At a drone's tail, up to three antennas with stems of 3.2 to 5 mm need a holder that bends in a crash. From the point midway between the tail pillars, on the lower deck, with +y to the rear: the pillars are 3.5 mm thick, 20 mm tall and stand at (±10, 0). The upper deck's ears, 2 mm thick, sit on them, reach up to 3 mm from their axes to the sides and rear, and carry screw heads reaching z 22.7. Rear propeller discs, 50.8 mm in radius, turn about (±70.5, −19). A second holder hangs on this one's back, up to z 11.5, by two upright keyhole grooves centred 5.3 mm behind the pillars on lines turned 18 degrees inward; at the foot the bead is 2.3 mm and the neck 1.5 mm, each 0.2 mm less at the top, and a recess at the foot, 3.4 mm wide and 1.8 mm high, takes a catch. Antenna leads already carry plugs and must go in sideways. 2,000 a year.

Gripping different stems and bending in a crash both need a soft material, so the mount is moulded in TPU. Two sleeves, unbroken over 20 mm, stretch onto the pillars; their bores taper to 3.3 mm so that the upper half grips.

Three sockets lean back 38 degrees, and the outer two splay 14 degrees, which carries the antennas behind the propellers and apart. Each has a 5 mm mouth, a 4 mm seat down to 8 mm, then a 3 mm way: thick stems hold in the seat and thin ones in the way. A 1 mm slit along each socket lets a lead in from the side, and a hollow between the sleeves lets it out.

The leaning bores are drilled in a jig after moulding, so the mould needs no slides. Behind the sleeves, two rails with a 2.4 mm bead and 1.6 mm neck at the top, where they fit the second holder tightly, taper slightly downward, and a barb at each foot clicks into its recess.

CAD program (CadQuery, mm):

```python
"""Antenna mount."""

import math
import cadquery as cq

PLATE_T = 2
POST_L = 20
LEAD = 0.3  # chamfer at the mouth of a hole that is threaded over a screw or pillar
GRIP = 0.1  # a side, by which a fitting is drawn into what it grips
SLIGHT_DRAFT = 0.5
SHUT_DRAFT = 4  # on walls with an opening in which the mould's halves meet


def slope(degrees):
    return math.tan(math.radians(degrees))


def pair(x, y):
    return [(x, y), (-x, y)]


def both_sides(half):
    """A +x half that runs from front to rear, and its mirror image."""
    return half + [(-x, y, r) for x, y, r in reversed(half) if x]


TAIL_PILLAR = (10, 75)
SLEEVE_D, PILLAR_D = 5.8, 3.5  # the sleeves stretch over the pillars' knurls
SLEEVE_BORE = PILLAR_D - 2 * GRIP
HOLDER_H, CROWN_Z = 11.5, 22
FLANK_X, FLANK_Y, FLANK_R = 11, 8.5, 0.8  # outer rear corner of the holder's legs, and of the mount above them
SLIT = 1
RAIL_AT, RAIL_TURN, RAIL_D, RAIL_NECK = 5.3, 18, 2.4, 1.6  # behind each pillar, turned inward
RAIL_BARB, RAIL_BARB_H = 0.4, 1.6  # clicks in under the holder
CROWN = both_sides([(12.8, 0, 0), (12.8, 16.6, 3), (10, CROWN_Z, 2)])  # seen from the front
MOUNT_FRONT = [(0, 7.4, 6.5), (7.6, 1.3, 0), (7.6, 0, 0)]
MOUNT_BACK = [(FLANK_X, FLANK_Y, FLANK_R), (0, 11.6, 10)]
EAR_ROOM = 6.7  # round each ear of the top plate
COVE_Y, COVE_R, COVE_Z, COVE_ROOF = 1, 6.6, 16, 2.4  # the hollow in which the leads come out
SOCKET_D, SOCKET_BORE, SOCKET_LEAN = 7.8, 5, 38
SOCKETS = [((0, 14.6, 26.6), 0, 10.8), ((9, 10, 22.3), 14, 12.4), ((-9, 10, 22.3), -14, 12.4)]  # mouth, splay and diameter at the foot
SOCKET_L, SOCKET_BLEND = 20, 1.2
SOCKET_GRIP, SOCKET_DEPTH, COAX_D = 4, 8, 3  # behind its lead-in, the seat grips stems of 4.2 to 5, and the coax way those from 3.2
BUTTON_HEAD = (3.5, 1.3, 1.3)


def outline(corners, path):
    """A closed wire with straight sides and rounded corners, drawn on the workplane."""
    neighbours = zip(corners[-1:] + corners, corners, corners[1:] + corners[:1])
    for i, (before, (x, y, r), after) in enumerate(neighbours):
        p = cq.Vector(x, y)
        back = (cq.Vector(before[:2]) - p).normalized()
        ahead = (cq.Vector(after[:2]) - p).normalized()
        half = back.getAngle(ahead) / 2
        start = p + back * (r / math.tan(half))
        path = path.lineTo(start.x, start.y) if i else path.moveTo(start.x, start.y)
        if r:
            middle = p + (back + ahead).normalized() * (r / math.sin(half) - r)
            end = p + ahead * (r / math.tan(half))
            path = path.threePointArc((middle.x, middle.y), (end.x, end.y))
    return path.close()


def inset(corners, by):
    """The same outline, that much further in."""
    points = [cq.Vector(c[:2]) for c in corners]
    sides = list(zip(points, points[1:] + points[:1]))
    hand = math.copysign(1, sum(a.cross(b).z for a, b in sides))
    inward = [cq.Vector(0, 0, hand).cross(b - a).normalized() for a, b in sides]
    moved = []
    for p, (*_, r), before, after in zip(points, corners, inward[-1:] + inward, inward):
        p = p + (before + after) * (by / (1 + before.dot(after)))
        moved.append((p.x, p.y, r and r - math.copysign(by, hand * before.cross(after).z)))
    return moved


def drafted(corners, z, height, degrees=SLIGHT_DRAFT):
    """A prism that narrows from its outline at z, up or down."""
    near = outline(corners, cq.Workplane("XY", origin=(0, 0, z)))
    far = outline(inset(corners, abs(height) * slope(degrees)), cq.Workplane("XY", origin=(0, 0, z + height)))
    return cq.Workplane(obj=cq.Solid.makeLoft([near.val(), far.val()], True))


def sleeve_bore():
    """A sleeve's bore, up from z = 0: it narrows from a lead-in at the foot, and grips the pillar with its upper half."""
    foot = SLEEVE_BORE / 2 + POST_L * slope(SLIGHT_DRAFT)
    return (
        cq.Workplane("XZ")
        .polyline([(0, 0), (foot + LEAD, 0), (foot, LEAD), (SLEEVE_BORE / 2, POST_L), (0, POST_L)])
        .close()
        .revolve(360, (0, 0, 0), (0, 1, 0))
    )


def keyhole(z, less=0):
    """The section of a rail, behind a pillar at the origin."""
    neck, bead = RAIL_NECK / 2 - less, RAIL_D / 2 - less
    shoulder = RAIL_AT - math.sqrt(bead**2 - neck**2)
    return (
        cq.Workplane("XY", origin=(0, 0, z))
        .moveTo(-neck, 0)
        .lineTo(neck, 0)
        .lineTo(neck, shoulder)
        .threePointArc((0, RAIL_AT + bead), (-neck, shoulder))
        .close()
    )


def rail():
    sections = [keyhole(HOLDER_H).val(), keyhole(0, HOLDER_H * slope(SLIGHT_DRAFT)).val()]
    barb = cq.Solid.makeCone(RAIL_D / 2, RAIL_D / 2 + RAIL_BARB, RAIL_BARB_H, cq.Vector(0, RAIL_AT, 0))
    return (
        cq.Workplane(obj=cq.Solid.makeLoft(sections, True))
        .union(cq.Workplane(obj=barb))
        .rotate((0, 0, 0), (0, 0, 1), RAIL_TURN)
        .translate((TAIL_PILLAR[0], 0, 0))
    )


def socket_mouths():
    """At each mouth: z along the socket, x toward its slit."""
    lean = math.radians(SOCKET_LEAN)
    mouths = []
    for mouth, splay, _ in SOCKETS:
        s = math.radians(splay)
        axis = cq.Vector(math.sin(s), math.sin(lean) * math.cos(s), math.cos(lean) * math.cos(s))
        mouths.append(cq.Plane(mouth, cq.Vector(0, 0, 1) - axis * axis.z, axis))
    return mouths


def socket(mouth, foot_d):
    cone = cq.Solid.makeCone(foot_d / 2, SOCKET_D / 2, SOCKET_L, cq.Vector(0, 0, -SOCKET_L))
    return cq.Workplane(obj=cone.moved(cq.Location(mouth)))


def cove():
    return (
        cq.Workplane("XZ", origin=(0, COVE_Y, 0))
        .polyline([
            (0, 0),
            (COVE_R + COVE_Z * slope(SHUT_DRAFT), 0),
            (COVE_R, COVE_Z),
            (COVE_R - COVE_ROOF, COVE_Z + COVE_ROOF),
            (0, COVE_Z + COVE_ROOF),
        ])
        .close()
        .revolve(360, (0, 0, 0), (0, 1, 0))
    )


def mount_body():
    """The antenna mount before its sockets are slit and drilled."""
    pillars, blend_z, top = pair(TAIL_PILLAR[0], 0), CROWN_Z + SOCKET_BLEND, HOLDER_H + SOCKET_L
    # crown, with the middle socket blended into it, cut to the plan
    mount = (
        outline(CROWN, cq.Workplane("XZ"))
        .extrude(SOCKET_L, both=True)
        .union(socket(socket_mouths()[0], SOCKETS[0][2]))
        .edges("%ELLIPSE")
        .fillet(SOCKET_BLEND)
        .intersect(drafted(both_sides([(FLANK_X, -1, 0), *MOUNT_BACK]), blend_z, HOLDER_H - blend_z))
    )
    for mouth, (*_, foot_d) in zip(socket_mouths(), SOCKETS):
        mount = mount.union(socket(mouth, foot_d))
    # trimmed to the underside and the front wall
    behind = inset(both_sides([*MOUNT_FRONT, (SOCKET_L, 0, 0), (SOCKET_L, SOCKET_L, 0)]), (POST_L - top) * slope(SHUT_DRAFT))
    mount = mount.intersect(drafted(behind, top, HOLDER_H - top, SHUT_DRAFT)).cut(cove())
    # room for the top plate's ears
    mount = mount.cut(
        cq.Workplane("XY", origin=(0, 0, POST_L))
        .pushPoints(pillars)
        .circle(EAR_ROOM / 2)
        .extrude(PLATE_T + BUTTON_HEAD[1])
    )
    # sleeves and their rails
    mount = mount.union(rail()).union(rail().mirror("YZ"))
    taper = POST_L / 2 * slope(SLIGHT_DRAFT)
    for x, y in pillars:
        sleeve = cq.Solid.makeCone(SLEEVE_D / 2 - taper, SLEEVE_D / 2 + taper, POST_L, cq.Vector(x, y, 0))
        mount = mount.union(cq.Workplane(obj=sleeve)).cut(sleeve_bore().translate((x, y, 0)))
    return mount


lead, point = (SOCKET_BORE - SOCKET_GRIP) / 2, (SOCKET_GRIP - COAX_D) / 2 / math.tan(math.radians(59))
way = (
    cq.Workplane("XZ")
    .polyline([
        (0, 0),
        (0, -SOCKET_L),
        (COAX_D / 2, -SOCKET_L),
        (COAX_D / 2, -SOCKET_DEPTH - point),
        (SOCKET_GRIP / 2, -SOCKET_DEPTH),
        (SOCKET_GRIP / 2, -lead),
        (SOCKET_BORE / 2, 0),
    ])
    .close()
    .revolve(360, (0, 0, 0), (0, 1, 0))
)
mount = mount_body()
for mouth in socket_mouths():
    slit = cq.Workplane(mouth).box(SOCKET_D, SLIT, SOCKET_L, centered=(False, True, False)).translate(mouth.zDir * -SOCKET_L)
    mount = mount.cut(slit)
for mouth in socket_mouths():
    mount = mount.cut(cq.Workplane(obj=way.val().moved(cq.Location(mouth))))

result = mount
```
